- The housing of a hanging swivel: a load below is steered by hand while the eye above stays still.
- Datum: the housing's lower end, z up, on the swivel's axis.
- From below comes a Ø20 stud whose Ø30 head rests on a 51104 thrust bearing (20 × 35 × 10 mm); the bearing's foot is at z = 24.
- A plain bush, 20 × 23 × 20 mm, guides the stud from z = 0.
- An eye closes the top. It has an M39 × 1.5 male thread from z = 37 up to 49, and a Ø44.45 flange that lands at z = 52. A Ø4 spring pin at z = 46 must lock it.
- A nut on the stud ends 1 mm below the datum.
- Load: 2,845 N down, with 445 N across at z = 134. Indoors.
- 200 pieces a year.

Everything here is round and on one axis, so the body is turned from Ø44.45 S355 bar, the same diameter as the eye's flange, and blackened.

The bearing seat and thread are cut from the open top in one chucking, which keeps the eye square to the bearing. The seat is Ø35.1, loose on the bearing, so the bush alone guides the stud. The bush has its own Ø23 seat, 20 mm deep, from below. Between the two a shoulder with a Ø22 hole clears the stud.

A Ø39.5 relief under the thread gives the tool its run-out. It is also the thinnest wall: 326 mm² carries 9 MPa of pull, and the side load adds about 14 MPa of bending. The Ø4 cross hole is drilled together with the eye. Below the seat the outside tapers to a Ø34 neck.

CAD program (OpenSCAD, mm):

```openscad
// Swivel body.

$fn = 96;

M39F_D = 39;
LEAD = 0.5;  // lead-in chamfer
SWIVEL_NECK = [34, 18];
SWIVEL_D = 44.45;
SWIVEL_H = 52;
SWIVEL_FLOOR = 24;
// a plain bush guides the stud, a 51104 carries it
SWIVEL_BUSH_D = 23;
SWIVEL_BUSH_L = 20;
THRUST = [20, 35, 10];
SWIVEL_THREAD_Z = 36;
SWIVEL_RELIEF = [39.5, 4.15];
SWIVEL_PIN_Z = 46;
LOCK_PIN_D = 4;
eps = 0.5;

// For a lock pin, along x through a round piece of diameter d.
module cross_hole(d, z) {
    translate([0, 0, z])
        rotate([0, 90, 0])
            cylinder(d = LOCK_PIN_D, h = d + 2 * eps, center = true);
}

STUD_R = (THRUST[0] - 0.04) / 2;
NECK_R = SWIVEL_NECK[0] / 2;
NECK_H = SWIVEL_NECK[1];
SWIVEL_OUT = [
    [NECK_R - LEAD, 0],
    [NECK_R, LEAD],
    [NECK_R, NECK_H - (SWIVEL_D / 2 - NECK_R)],
    [SWIVEL_D / 2, NECK_H],
    [SWIVEL_D / 2, SWIVEL_H]
];
THRUST_SEAT = THRUST[1] + 0.1;  // free radially, so that the bush alone guides the stud
RELIEF_Z = SWIVEL_THREAD_Z - SWIVEL_RELIEF[1];
SWIVEL_IN = [
    [SWIVEL_BUSH_D / 2 + LEAD, 0],
    [SWIVEL_BUSH_D / 2, LEAD],
    [SWIVEL_BUSH_D / 2, SWIVEL_BUSH_L],
    [STUD_R + 1, SWIVEL_BUSH_L],
    [STUD_R + 1, SWIVEL_FLOOR],
    [THRUST_SEAT / 2, SWIVEL_FLOOR],
    [THRUST_SEAT / 2, RELIEF_Z],
    [SWIVEL_RELIEF[0] / 2, RELIEF_Z],
    [SWIVEL_RELIEF[0] / 2, SWIVEL_THREAD_Z],
    [M39F_D / 2, SWIVEL_THREAD_Z],
    [M39F_D / 2, SWIVEL_H]
];

difference() {
    rotate_extrude()
        polygon(concat(
            SWIVEL_OUT,
            [for (i = [len(SWIVEL_IN) - 1 : -1 : 0]) SWIVEL_IN[i]]
        ));
    cross_hole(SWIVEL_D, SWIVEL_PIN_Z);
}
```
